Full vacuum presses in the flat walls of an oven chamber at 200 °C, and two of these, slid on from its end, stiffen it and hold it up. The shell is 304 stainless, 3 mm thick and 235 mm square outside, with stiff folded corners of 9 mm radius and walls that spring; one frame supports up to 127 mm of its length, so each side takes 0.101 × 127 = 12.8 N/mm, and heaters leave 17 mm of length free for it. Measured from the chamber's axis, insulation boards lie against the frame at 137.5 mm on all four sides, and the supporting rails are 209 mm below, where M4 screws come up 129.5 mm to either side and 20 mm behind the frame's front face, fast on the left and free to slide sideways on the right; each of these two supports carries up to 230 N and should leak little heat, and 800 frames are needed a year.

Ring and legs are one piece of 5 mm 304, laser-cut and then bent at the toes. It welds to the 304 shell and grows with it.

The ring is 275 mm outside, as far as the insulation allows, and its bar is 19.2 mm deep. Alone, the bar would see 12.8 × 235² / 12 / (5 × 19.2² / 6) = 192 MPa at the corners, above the roughly 140 MPa at which hot 304 yields. It therefore relies on the wall welded to it. How much that helps is uncertain, so a hot vacuum proof test must show it.

The window clears the shell's stiff corners by 0.8 mm. Only a 100 mm land in the middle of each side comes within 0.1 mm, where the wall can spring in as the frame slides on.

The legs are just 16 mm wide, and each leaks about 16 × 80e-6 × 175 / 0.0715 = 3 W. Their toes turn back 30 mm, and 5 mm of metal gives an M4 screw seven turns.

CAD program (FreeCAD, mm):

```python
"""Chamber frame: x to the right, y up and z to the front, from the chamber's axis at the frame's front face."""

import math

import FreeCAD as App
import Part
from FreeCAD import Vector

SKIN = 1
BOTTOM = 17
AXIS_Z = 228
ROOM = 229
WALL = 3
CORNER = 6
RING = 275
FRAME_T = 5
LEG_W = 16
SHELL, STAND, LEG_X = ROOM + 2 * WALL, AXIS_Z - BOTTOM - 2 * SKIN, (RING - LEG_W) / 2
FRAME_PLAY = 0.8
LAND_L = 100
LAND_PLAY = 0.1
TOE = 30
TOE_SCREW = 20


def fold(start, end, t, r):
    """Folded leg from start to end along x: down (-y), then back (-z) into the toe."""
    y, z = -STAND + r + t, -r - t  # centre of the bend

    def bend(radius, angle):
        a = math.radians(angle)
        return Vector(start, y + radius * math.cos(a), z + radius * math.sin(a))

    inner, outer = [[bend(radius, a) for a in (90, 135, 180)] for radius in (r, r + t)]
    top_end, low_end = Vector(start, -SHELL / 2, 0), Vector(start, -SHELL / 2, -t)
    toe_out, toe_in = Vector(start, -STAND, -TOE), Vector(start, -STAND + t, -TOE)
    section = Part.Wire([
        Part.makeLine(top_end, outer[0]),
        Part.Arc(*outer).toShape(),
        Part.makeLine(outer[2], toe_out),
        Part.makeLine(toe_out, toe_in),
        Part.makeLine(toe_in, inner[2]),
        Part.Arc(*reversed(inner)).toShape(),
        Part.makeLine(inner[0], low_end),
        Part.makeLine(low_end, top_end),
    ])
    return Part.Face(section).extrude(Vector(end - start, 0, 0))


def slab(w, h, z0, z1, r=0):
    box = Part.makeBox(w, h, z1 - z0, Vector(-w / 2, -h / 2, z0))
    if r:
        box = box.makeFillet(r, [e for e in box.Edges if e.BoundBox.ZLength > (z1 - z0) / 2])
    return box


frame = slab(RING, RING, -FRAME_T, 0, 20)
for x in (-LEG_X, LEG_X):
    leg = fold(x - LEG_W / 2, x + LEG_W / 2, FRAME_T, 6)
    hole = Part.makeCylinder(4 / 2, 11, Vector(x, -STAND - 2, -TOE_SCREW), Vector(0, 1, 0))
    frame = frame.fuse(leg.cut(hole)).removeSplitter()
room = SHELL + 2 * FRAME_PLAY
frame = frame.cut(slab(room, room, -FRAME_T, 0, CORNER + WALL - 1))  # room for the shell's stiff corners
land = slab(WALL, LAND_L, -FRAME_T, 0).translated(Vector(SHELL / 2 + LAND_PLAY + WALL / 2, 0, 0))
lands = [land.rotated(Vector(0, 0, 0), Vector(0, 0, 1), a) for a in (0, 90, 180, 270)]  # lands, where its walls can spring in
frame = frame.multiFuse(lands).removeSplitter()

result = frame
Part.show(result)
```
